This plate closes the underside and tail of a palm-sized toy car. Positions in mm: x from the middle, y rearward from the rear axle, z above the road.

- Legs above: 4.4 bosses ending at (±12.2, −28.5, 9). Rear shell: the same at (±22, −18, 19.5) and (±16.5, 7.5, 19.5). All are piloted for 2.2 × 8 screws.
- The legs pull up with 65 N at each boss.
- Flywheel motor: 15.4 wide, y −27 to 9, bottom at z 2.5; 4.8 trunnions at y 0, −9 and −18, z 11.5, out to x ±10.
- Rear axle: 2.5 diameter, z 11.5; wheel hubs start at x ±25.5. Limit its end play.
- Roller: 11 diameter, 3.8 wide, at y −45.5, touching the road. Its 2 × 8 axle lies in notches open below.
- Door tails drop in from above at y −42, inner face at x ±26.5. Guide them.
- Shell's tail ends at z 19.5.
- 300,000 a year.

The plate must locate many things from below, so I mould it in ABS with everything standing on a 1.2 mm sheet at z 3.2.

Six screw wells rise to the bosses. Each takes its boss 1 mm deep, so the screws clamp and the recess locates. Ribs 1.2 thick run from the leg wells toward the shell wells and the motor cradles, to spread the 65 N pulls.

The motor hangs lower than the plate, so it gets an opening 15.6 wide, and its front and rear trunnions rest in notched cradles. The rib between these passes 0.5 under the middle trunnion. The roller's slot is only 4.4 wide. The 8 mm axle cannot pass it, so the floor closes the notches.

Beside each wheel a half bearing with a 2.9 notch steadies the axle. Its nose ends 0.2 from the hub and takes the end play.

Ramps at the sill lead the door tails outward to their place. The rear bumper is a thin tub in one piece with the plate, rising to the shell.

CAD program (build123d, mm):

```python
"""Floor."""

import math
from build123d import *

WALL, THIN_WALL = 1.4, 1.2  # the thicker one under the screws' heads, the thinner one for sheet, ribs and bumper
DRAFT = 1
PLAY = 0.2  # in a running fit
LEAD = 0.3  # chamfer at the mouth of a bore
JOURNAL_D = 2.5
BOND = 0.05  # play of a peg that is cemented in, or only locates
CLEAR_D = 2.5
BOSS_D = 4.4
WELL_D = 4.7
WELL_BOSS_D = 6.8
SPIGOT_H = 1  # a screw well takes the end of its boss this deep
WHEEL_D = 23
AXLE_Z = WHEEL_D / 2
HUB_X = 25.5
ROLLER_D = 11
ROLLER_Y = -45.5


def swung(point, centre, angle):
    """A point of an outline turned about a centre, counter-clockwise."""
    u, v, a = point[0] - centre[0], point[1] - centre[1], math.radians(angle)
    return (centre[0] + u * math.cos(a) - v * math.sin(a), centre[1] + u * math.sin(a) + v * math.cos(a), *point[2:])


def polar(centre, radius, angle):
    return swung((centre[0] + radius, centre[1]), centre, angle)


TUB_BOSS_D = 5.2
TAIL_SEAM_Z = 19.5
SHELL_SCREWS, SHELL_SCREW_Z = [(22, -18), (16.5, 7.5)], 19.5
BEARING_X = (21.6, 22.85)
BEARING_W = 6
FLOOR_Z = 3.2
FLOOR_TOP = FLOOR_Z + THIN_WALL
FOOT = [(2.2, -54.8, 2), (4.2, -56.5, 2), (10.4, -56.5, 2), (12.4, -53.5, 3), (14.6, -38, 3), (14.6, -32), (2.2, -32)]
FLOOR_PLAN = [(4.4, -57.9, 0.5), (5.2, -56.5), *FOOT[2:4], (14.2, -41), (23.8, -41), (23.8, -44.2, 0.6), (27.4, -44.2, 0.6), (27.4, -41), (26.3, -40), (26.4, -13.6, 1), (22.9, -13.6), (22.9, 12.4), (19.6, 12.4), (19, 14)]
SILL_WALL, SILL_WALL_Z = (24.8, 26, -41, -14.2), 8  # closes the gap under the sill
DOOR_REST, DOOR_REST_Y = [(24.8, FLOOR_TOP), (26.5, FLOOR_TOP), (26.45, 6), (25.3, SILL_WALL_Z), (24.85, SILL_WALL_Z)], (-43.6, -40.6)  # a ramp that leads the door's tail home
VALANCE_FOOT = [(21.5, 8), (20.6, 13.6, 4), (10, 14.8, 40), (0, 15, 80)]
VALANCE_TOP = [(28.6, 8), (25.6, 19.8, 7), (12, 21.2, 40), (0, 21.5, 80)]
VALANCE_KNEE_Z, VALANCE_FRONT = 14.5, 12.6
CRADLE_X, CRADLE_W = (7.8, 9.2), 8
LEG_SCREW, LEG_SCREW_Z = (12.2, -28.5), 9
FLOOR_SCREWS = [(LEG_SCREW, LEG_SCREW_Z), *((centre, SHELL_SCREW_Z) for centre in SHELL_SCREWS)]
FLOOR_RIBS = [(LEG_SCREW, (20.5, -17), 9.8), (LEG_SCREW, (8.6, -21.5), 9.8), ((8.5, -14.5), (8.5, -3.5), 8.6)]  # from, to and top: they tie the legs to shell and cradles
POST_W = 4.4
MODULE = 0.5
WHEEL_TEETH = 28
PINION_TEETH = 8
CENTRES = MODULE * (WHEEL_TEETH + PINION_TEETH) / 2
CASE_R = 9
CASE_BOSS_D = 4.8


def spot(axis, u, v, w):
    """The point (u, v) of an outline, at w along the axis."""
    return Vector({"x": (w, u, v), "y": (u, w, v), "z": (u, v, w)}[axis])


def whole(half):
    """A symmetric outline from its half at +x."""
    return [*half, *[(-p[0], *p[1:]) for p in reversed(half) if p[0]]]


def oblong(u0, u1, v0, v1, radius=0):
    return [(u0, v0, radius), (u1, v0, radius), (u1, v1, radius), (u0, v1, radius)]


def inset(corners, by):
    """The outline drawn in all round."""
    points = [Vector(p[0], p[1]) for p in corners]
    way = math.copysign(1, sum(a.cross(b).Z for a, b in zip(points, points[1:] + points[:1])))
    out = []
    for k, (p, corner) in enumerate(zip(points, corners)):
        a, b = (p - points[k - 1]).normalized(), (points[(k + 1) % len(points)] - p).normalized()
        q = p + Vector(0, 0, way).cross(a + b) * by / (1 + a.dot(b))
        radius = corner[2] if len(corner) > 2 else 0
        out.append((q.X, q.Y, radius and max(radius - by * math.copysign(1, way * a.cross(b).Z), 0.1)))
    return out


def outline(axis, corners, at):
    """The sketch of an outline, with its corner radii. at: its place on the axis, or a function of u for a slanted sketch."""
    place = lambda p: spot(axis, p.X, p.Y, at(p.X) if callable(at) else at)
    points, bends = [Vector(p[0], p[1]) for p in corners], []
    for k, (p, corner) in enumerate(zip(points, corners)):
        a, b = points[k - 1] - p, points[(k + 1) % len(points)] - p
        if len(corner) < 3 or not corner[2]:
            bends.append([p])
            continue
        half = math.radians(a.get_angle(b)) / 2
        run = min(corner[2] / math.tan(half), 0.49 * a.length, 0.49 * b.length)
        a, b = a.normalized(), b.normalized()
        bends.append([p + a * run, p + (a + b).normalized() * run * (1 - math.sin(half)) / math.cos(half), p + b * run])
    edges = []
    for bend, following in zip(bends, bends[1:] + bends[:1]):
        if len(bend) > 1:
            edges.append(Edge.make_three_point_arc(*map(place, bend)))
        edges.append(Edge.make_line(place(bend[-1]), place(following[0])))
    return Wire(edges)


def prism(axis, corners, start, end, draft=0):
    """An outline extruded from start to end; with draft it narrows toward the end."""
    if not draft:
        return Solid.extrude(Face(outline(axis, corners, start)), spot(axis, 0, 0, end - start))
    narrow = inset(corners, abs(end - start) * math.tan(math.radians(draft)))
    return Solid.make_loft([outline(axis, corners, start), outline(axis, narrow, end)], ruled=True)


def rod(axis, centre, d, start, end, draft=0):
    """A round boss or hole, d across at its start; with draft it narrows toward the end."""
    plane, length = Plane(spot(axis, *centre, start), z_dir=spot(axis, 0, 0, end - start)), abs(end - start)
    if draft:
        return Solid.make_cone(d / 2, d / 2 - length * math.tan(math.radians(draft)), length, plane)
    return Solid.make_cylinder(d / 2, length, plane)


def bore(axis, centre, d, start, end, both=False):
    """A hole with a lead-in where it starts, or at both ends."""
    plane, length, r = Plane(spot(axis, *centre, start), z_dir=spot(axis, 0, 0, end - start)), abs(end - start), d / 2
    mouth = [(0, -0.1), (r + LEAD + 0.1, -0.1), (r, LEAD)]
    far = [(u, length - w) for u, w in reversed(mouth)] if both else [(r, length), (0, length)]
    return plane.location * Solid.revolve(Face(outline("y", mouth + far, 0)), 360, Axis.Z)


def strip(a, b, width):
    """The outline of a rib from one point to another."""
    heading = math.degrees(math.atan2(b[1] - a[1], b[0] - a[0]))
    return [polar(p, width / 2, heading + way) for p, way in ((a, 90), (b, 90), (b, -90), (a, -90))]


def slab(x0, x1, y0, y1, z0, z1):
    return prism("z", oblong(x0, x1, y0, y1), z0, z1)


def pair(*shapes):
    """The shapes and their mirror images on the other side."""
    return [*shapes, *(s.mirror(Plane.YZ) for s in shapes)]


def take(*shapes):
    add(shapes, mode=Mode.SUBTRACT)


def screw_well(centre, base, top):
    """The recess for a screw's head from below, and the hole on to the top of its boss."""
    return [rod("z", centre, WELL_D + 0.2, base, top - WALL, 0.7), rod("z", centre, CLEAR_D, top - WALL, top + 0.1)]


def spigot(axis, centre, seat, way):
    """The recess in the top of a screw well that locates the boss."""
    return bore(axis, centre, BOSS_D + 2 * BOND, seat + way * SPIGOT_H, seat)


def valance(depth):
    """The tub of the rear bumper, depth below its outside."""
    foot, top = whole(VALANCE_FOOT), whole(VALANCE_TOP)
    return Solid.make_loft([outline("z", inset(foot, depth * 1.15), FLOOR_Z + depth), outline("z", inset(top, depth * 1.15 + 0.3), VALANCE_KNEE_Z), outline("z", inset(top, depth * 1.15), TAIL_SEAM_Z - 0.1 + depth / 10)], ruled=True)


def behind_wheels():
    return prism("x", [(VALANCE_FRONT, 0), (30, 0), (30, 25), (VALANCE_FRONT + 0.4, 25)], -40, 40)


def notch(y, d):
    """A seat at axle height that opens upward, with a lead-in."""
    r = d / 2
    return prism("x", [(y - r, AXLE_Z), (y + r, AXLE_Z), (y + r + 1, AXLE_Z + 3), (y - r - 1, AXLE_Z + 3)], 0, 30) + rod("x", (y, AXLE_Z), d, 0, 30)


with BuildPart() as floor:
    add(prism("z", whole(FLOOR_PLAN), FLOOR_TOP, FLOOR_Z, 3))
    add((valance(0) - valance(THIN_WALL)) & behind_wheels())
    add(pair(prism("z", oblong(*SILL_WALL), FLOOR_TOP, SILL_WALL_Z, DRAFT), prism("y", DOOR_REST, -50, -30) & prism("z", oblong(20, 30, *DOOR_REST_Y), FLOOR_TOP, SILL_WALL_Z, DRAFT)))
    # Ribs, and bosses for the screws into rear shell and legs
    add(pair(*[prism("z", strip(a, b, THIN_WALL), FLOOR_TOP, top, 0.6) for a, b, top in FLOOR_RIBS]))
    add(pair(*[rod("z", centre, WELL_BOSS_D + 0.3, FLOOR_TOP, top + SPIGOT_H, 0.7) for centre, top in FLOOR_SCREWS]))
    take(*pair(*[hole for centre, top in FLOOR_SCREWS for hole in (*screw_well(centre, FLOOR_Z, top), spigot("z", centre, top, 1))]))
    # Cradles for the motor's bosses
    for y in (0, -2 * CENTRES):
        stand = prism("z", oblong(*CRADLE_X, y - CRADLE_W / 2, y + CRADLE_W / 2), FLOOR_TOP, AXLE_Z + 1, 0.6)
        add(pair(stand - notch(y, CASE_BOSS_D)))
    # The lower halves of the axle's bearings; their noses take its end play
    stand = prism("z", oblong(*BEARING_X, -BEARING_W / 2, BEARING_W / 2), FLOOR_TOP, AXLE_Z, 0.6)
    nose = rod("x", (0, AXLE_Z), TUB_BOSS_D, sum(BEARING_X) / 2, HUB_X - PLAY) & slab(0, 30, -5, 5, 0, AXLE_Z)
    add(pair(stand + nose - notch(0, JOURNAL_D + 2 * PLAY)))
    take(slab(-CRADLE_X[0], CRADLE_X[0], -2 * CENTRES - CASE_R - PLAY, CASE_R + PLAY, 0, FLOOR_TOP + 1))
    take(slab(-POST_W / 2, POST_W / 2, ROLLER_Y - ROLLER_D / 2 - 0.6, ROLLER_Y + ROLLER_D / 2 + 0.6, 0, FLOOR_TOP + 1))

result = floor.part
```
